- This lever drives the needle of a hand ear tagger: upper jaw at one end, lower handle at the other. The whole tool may weigh 350 g.
- Measure in mm from the pivot axis (X0 Y0) and mid-plane (Z0), jaw toward −X.
- Needle: axis parallel to Y at X−65, pointing to +Y. Its 8 mm collar bears at Y−24.1; its M4 tail is 12.5 long and takes a nut 7 across flats, 3.2 high.
- Pivot: 9.9 shank, 17.5 head bearing at Z−7. The mating hub, radius 21, fills Z0 to 8.5.
- Return spring: 11 outside, 8.8 inside; seat centre (36.7, 25.0), at 10.5° to X.
- Stops: shut, a radial land at 10.5°, radius 22; open, a flat from (1.6, −13.1) to (−1.8, −23.8).
- Shut, a screw head reaches (−33.4, −10); leave 3.5 for the ear.
- 450 N on the needle; 250 N by hand at 117, along a line 14.7° from X.
- Outdoors, disinfected; 20,000 yearly.

Needle force and hand force both bend this lever at the hub, yet the tool must stay light. Die-cast aluminium A380 gives a deep section there and a hollow handle in one shot, and powder coat protects it. I machine only the hub face, the bore, the needle's hole and its two spot faces.

The jaw is 9.9 mm thick at the needle and 9.1 mm between the spot faces. That leaves the 12.5 mm tail enough thread for the whole nut. The collar presses on the aluminium at about 15 MPa under 450 N.

From the needle the jaw's face slopes back toward the hub. This leaves about 4 mm for the ear over the screw head. Pockets 5.8 mm deep on both sides keep the casting from having a thick core, and the nose is rounded 5 mm across its width.

The hub takes half of the 17 mm thickness, so both levers work in one plane. A tapered peg inside the handle's channel holds the return spring.

The model, in CadQuery:

```python
"""Pin lever."""

from math import cos, radians, sin, tan
import cadquery as cq

HALF = 8.5                      # half the thickness of a lever
DRAFT, CORE_DRAFT = 1.6, 3.5
EDGE_R, FLOOR_R = 0.6, 0.8      # outer edges; floors of pockets
STOCK = 0.5                     # the drafted outline stands this proud of a face that must be flat
SPREAD = 32.4
STROKE = 24
PIN_ARM = 14.7                  # degrees, from the jaw's face at the needle to the handle
HUB_R, LAP_R = 21, 21.6
LAND_R = 18.5                   # plain milled thrust face, greased
LAP_FILLET, RELIEF = 2, 0.8     # the root of the lap's step, sunk so that the other hub clears it
ROOT_R = 2.5                    # where a jaw's face meets the hub
BORE_D = 10
RECESS_D, RECESS_H = 19, 1.5    # for the rivet's head
HANDLE = [(2, 6.4, 24, 8.9, 2.5), (10, 6.4, 22.2, 8.9, 3), (18, 6.4, 20.8, 8.9, 3.5), (27, 6.4, 20.5, 8.9, 4.5),
          (37, 6.4, 21.6, 8.9, 5.5), (47, 6.4, 23.1, 8.9, 6), (58, 6.4, 23.9, 8.9, 6.5), (69, 6.4, 23.4, 8.9, 6.5),
          (80, 6.3, 21.2, 8.8, 6.5), (91, 6.2, 18.4, 8.7, 6.5), (102, 6.1, 16.3, 8.5, 6.5), (113, 6, 15.2, 8.3, 6.3),
          (124, 6.3, 15.3, 8.2, 6.1), (135, 7.5, 16.5, 8, 6), (145, 9.9, 18.4, 7.7, 5.6), (152, 12.3, 20.2, 7.1, 5),
          (158, 15.2, 21.9, 5.9, 4.3), (162, 17.9, 22.9, 4.3, 3.2), (164.3, 20.2, 23.2, 2.5, 2), (165.2, 21.9, 22.9, 1, 0.7)]
CHANNEL = [(15, 6.5, 19.5, 6.3, 4), (28, 6.5, 19.5, 6.3, 4), (41, 6.5, 19.5, 6.3, 4), (55, 6.5, 19.8, 5.7, 4.5),
           (70, 6.5, 18.8, 5.3, 4.5), (85, 6.5, 14, 4.8, 4), (100, 6.5, 9.7, 4.2, 2.4), (115, 6.5, 8.8, 4, 1.7),
           (128, 6.8, 9.8, 4, 2.2), (144, 9.5, 13.3, 4, 2.8)]
HANDLE_LEAN, FULLNESS = 1.5, 0.68
CORE_REACH = 55                 # a core runs on this far outside the casting
NOSE_X, HORN_Y = 5.5, 23.2      # a handle's nose; the reach of this jaw's shoulder, which meets the other handle's nose when open
STOP_R, STOP_ANGLE = 23, (STROKE - SPREAD) / 2
PAD = [(29, 1.5, 8), (42.7, 1.5, 2), (44.8, 5.6, 2), (49, 7.6, 1), (49, 12, 1), (12, 12, 1)]    # beside the spring: x, y, radius
SPRING_D = 11
SPRING_X = 36
SPRING_SEAT = 26                # from the midline between the open handles to the middle of each seat
SPRING_TILT = STROKE / 2        # of each seat to that line: the seats are parallel when shut
PEG_D, PEG_TIP_D, PEG_H = 8.4, 5, 4.5
CHANNEL_FRONT, CHANNEL_END, FRONT_DRAFT = 23.8, 139.5, 2
PIN_X, PIN_NOSE, PIN_NOSE_R = -65, -75.5, 5
PIN_FACE, PIN_BACK = -23.8, -33.7       # the solid nose is thinned to freeze without voids
PIN_JAW = [(-61.5, PIN_BACK, 20), (PIN_NOSE, PIN_BACK, 1.5), (PIN_NOSE, PIN_FACE, 4.5), (-56.8, PIN_FACE, 6),
           (-27.6, -12.2, 3), (-23.7, -6.6, 1), (-18, -3.2, 1)]
PIN_POCKET = [(-49.8, -28.6, 2), (-14, -23.2, 2), (-22.2, -12.6, 2), (-49.8, -23.2, 2)]
POCKET_H = 5.8                  # on both sides of the jaw
MARK, MARK_D, MARK_H = (-24, -18.5), 4.5, 0.3     # ejector pad in the pocket
COLLAR_SEAT, NUT_SEAT = PIN_FACE - 0.3, PIN_BACK + 0.5
SPOT_D, PIN_HOLE_D = 10, 4.1
ORIGIN, Z_AXIS = (0, 0, 0), (0, 0, 1)


def turned(x, y, angle):
    c, s = cos(radians(angle)), sin(radians(angle))
    return x * c - y * s, x * s + y * c


def outline(workplane, corners):
    """A closed wire through corners (x, y, radius)."""
    points = [cq.Vector(x, y) for x, y, _ in corners]
    for i, (corner, (_, _, radius)) in enumerate(zip(points, corners)):
        to_last = (points[i - 1] - corner).normalized()
        to_next = (points[(i + 1) % len(points)] - corner).normalized()
        half_angle = to_last.getAngle(to_next) / 2
        start = corner + to_last * (radius / tan(half_angle))
        workplane = workplane.lineTo(start.x, start.y) if i else workplane.moveTo(start.x, start.y)
        if radius:
            middle = corner + (to_last + to_next).normalized() * (radius / sin(half_angle) - radius)
            end = corner + to_next * (radius / tan(half_angle))
            workplane = workplane.threePointArc((middle.x, middle.y), (end.x, end.y))
    return workplane.close()


def half_loft(rows, lean, past=0):
    """The half above z = 0 of a body with a flat face, leaning sides and a round back."""
    sections, side, taper = [], tan(radians(lean)), tan(radians(DRAFT + 0.5))
    for x, inner, back, width, rounding in rows:
        edge, foot = min(1, (back - inner) / 7), inner - past
        heel = (foot + width * taper + edge, width + side * past)
        knee = (back - rounding, width - side * (back - rounding - inner))
        toe, reach, rise = (heel[0] - edge, heel[1] - edge), FULLNESS * rounding, FULLNESS * knee[1]
        section = (
            cq.Workplane("YZ", origin=(x, 0, 0))
            .moveTo(foot, 0)
            .lineTo(back, 0)
            .bezier([(back, 0), (back - min(taper * rise, rounding / 5), rise),
                     (knee[0] + reach, knee[1] - side * reach), knee])
            .lineTo(*heel)
            .bezier([heel, (toe[0], heel[1]), toe])
            .close()
        )
        sections.append(section.val())
    return cq.Workplane(obj=cq.Solid.makeLoft(sections))


def trimmed(solid, point, normal):
    """The larger part of a solid that a plane divides."""
    plane = cq.Face.makePlane(500, 500, cq.Vector(*point), cq.Vector(*normal))
    return max(solid.split(plane).Solids(), key=lambda s: s.Volume()).clean()


# The handle above z = 0, with a drafted nose
half_handle = half_loft(HANDLE, HANDLE_LEAN).val()
half_handle = trimmed(half_handle, (0, 0, HALF), Z_AXIS)
half_handle = trimmed(half_handle, (NOSE_X, 0, 0), (1, 0, -tan(radians(DRAFT))))

# The room inside a handle, with the spring's seat and peg left standing
lean = tan(radians(FRONT_DRAFT))
seat = (
    cq.Location(ORIGIN, Z_AXIS, -SPREAD / 2)
    * cq.Location((SPRING_X, SPRING_SEAT, 0))
    * cq.Location(ORIGIN, Z_AXIS, SPRING_TILT)
)
front, rear = [(seat * cq.Location((side * (SPRING_D / 2 + 0.8), 0, 0))).toTuple()[0][:2] for side in (-1, 1)]
channel_end = (
    cq.Workplane("XY")
    .box(20, 3 * CORE_REACH, 4 * HALF, centered=(False, True, True))
    .rotate(ORIGIN, Z_AXIS, CORE_DRAFT)
    .translate((CHANNEL_END, CHANNEL[-1][1], 0))
)
channel_front = outline(
    cq.Workplane("XY"),
    [(0, -CORE_REACH, 1), (CHANNEL_FRONT - CORE_REACH * lean, -CORE_REACH, 1),
     (CHANNEL_FRONT + front[1] * lean, front[1] + 2, 1.5), (*front, 2), (*rear, 1),
     (rear[0] + 1.5, 30, 1), (0, 30, 1)],
).extrude(2 * HALF, both=True)
peg = cq.Solid.makeCone(PEG_D / 2, PEG_TIP_D / 2, PEG_H).moved(seat * cq.Location(ORIGIN, (1, 0, 0), 90))

half_channel = half_loft(CHANNEL, CORE_DRAFT, CORE_REACH)
channel_core = (
    half_channel.union(half_channel.mirror("XY"))
    .cut(channel_end)
    .cut(channel_front)
    .edges("%BSPLINE")
    .filter(lambda e: e.BoundingBox().xmax < rear[0] + 2)
    .fillet(0.5)
    .cut(peg)
)

# What the hub's inner side lacks: room for the other hub
top = HALF + 1
lap_core = outline(
    cq.Workplane("XZ"),
    [(0, 0, 0), (LAND_R, 0, 0), (LAND_R + RELIEF, -RELIEF, 0.8), (LAP_R, -RELIEF, LAP_FILLET),
     (LAP_R + (top + RELIEF) * tan(radians(CORE_DRAFT)), top, 0), (0, top, 0)],
).revolve(360, (0, 0, 0), (0, 1, 0))

# The outline of hub, jaw and pad
horn = [(*turned(NOSE_X, y, PIN_ARM - SPREAD), 1) for y in (-12, -HORN_Y)]     # the jaw's rear shoulder
stop = [(*turned(r, -STOCK, STOP_ANGLE), 1) for r in (12, STOP_R)]
blank = (
    cq.Workplane("XY")
    .circle(HUB_R)
    .extrude(HALF)
    .union(outline(cq.Workplane("XY"), stop + PAD).extrude(HALF))
    .rotate(ORIGIN, Z_AXIS, PIN_ARM)
    .union(outline(cq.Workplane("XY"), horn + PIN_JAW).extrude(HALF))
)
side = cq.Face.makeFromWires(blank.faces("<Z").val().outerWire())
root, *others = sorted(
    (v for v in side.Vertices() if abs(v.Center().Length - HUB_R) < 1e-4), key=lambda v: v.Center().x
)
side = side.fillet2D(0.5, others)
root = min(side.Vertices(), key=lambda v: (v.Center() - root.Center()).Length)
side = side.fillet2D(ROOT_R, [root])

# Hub, jaw and handle above z = 0
land = (        # the land has no draft: a slide forms it
    cq.Workplane("XY")
    .box(10, 3, HALF, centered=False)
    .translate((HUB_R + 0.1, -3, 0))
    .rotate(ORIGIN, Z_AXIS, PIN_ARM + STOP_ANGLE)
)
pocket_rim = outline(cq.Workplane("XY", origin=(0, 0, HALF)), PIN_POCKET).val()
pocket_floor = pocket_rim.offset2D(-POCKET_H * tan(radians(CORE_DRAFT + 1)), "intersection")[0]
pocket = (
    cq.Workplane(obj=cq.Solid.makeLoft([pocket_rim, pocket_floor.translate(cq.Vector(0, 0, -POCKET_H))]))
    .faces("<Z")
    .edges()
    .fillet(FLOOR_R)
)
mark = cq.Workplane("XY", origin=(*MARK, HALF - POCKET_H)).circle(MARK_D / 2).extrude(MARK_H)
nose_plane = cq.Workplane("XZ", origin=(PIN_NOSE - 0.1, 0, 0))
nose = nose_plane.box(PIN_NOSE_R, 3 * HALF, 40, centered=(False, True, False)).cut(     # the nose is rounded across its width
    nose_plane.box(4 * PIN_NOSE_R, 2 * HALF + 0.2, 40, centered=(False, True, False), combine=False)
    .edges("|Y")
    .fillet(PIN_NOSE_R)
)
half = (
    cq.Workplane(obj=side.outerWire())
    .toPending()
    .extrude(HALF, taper=DRAFT)
    .faces(">Z")
    .edges()
    .fillet(EDGE_R)
    .cut(land)
    .union(cq.Workplane(obj=half_handle).rotate(ORIGIN, Z_AXIS, PIN_ARM))
    .cut(pocket)
    .union(mark)
    .cut(nose)
)

# The whole casting
recess_r = RECESS_D / 2 - 0.3
recess = cq.Solid.makeCone(recess_r + RECESS_H * tan(radians(11)), recess_r, RECESS_H, cq.Vector(0, 0, -HALF))
lever = (
    half.union(half.mirror("XY"))
    .cut(lap_core.rotate(ORIGIN, Z_AXIS, PIN_ARM))
    .cut(channel_core.rotate(ORIGIN, Z_AXIS, PIN_ARM))
    .cut(recess)
)

# Bore, and the pin's hole with its two seats
collar_plane = cq.Workplane("XZ", origin=(PIN_X, COLLAR_SEAT, 0))
nut_plane = cq.Workplane("XZ", origin=(PIN_X, NUT_SEAT, 0))
lever = (
    lever.cut(cq.Workplane("XY").circle(BORE_D / 2).extrude(HALF, both=True))
    .cut(collar_plane.circle(SPOT_D / 2).extrude(-5, combine=False))
    .cut(collar_plane.circle(PIN_HOLE_D / 2).extrude(15, combine=False))
    .cut(nut_plane.circle(SPOT_D / 2).extrude(5))
)

result = lever
```
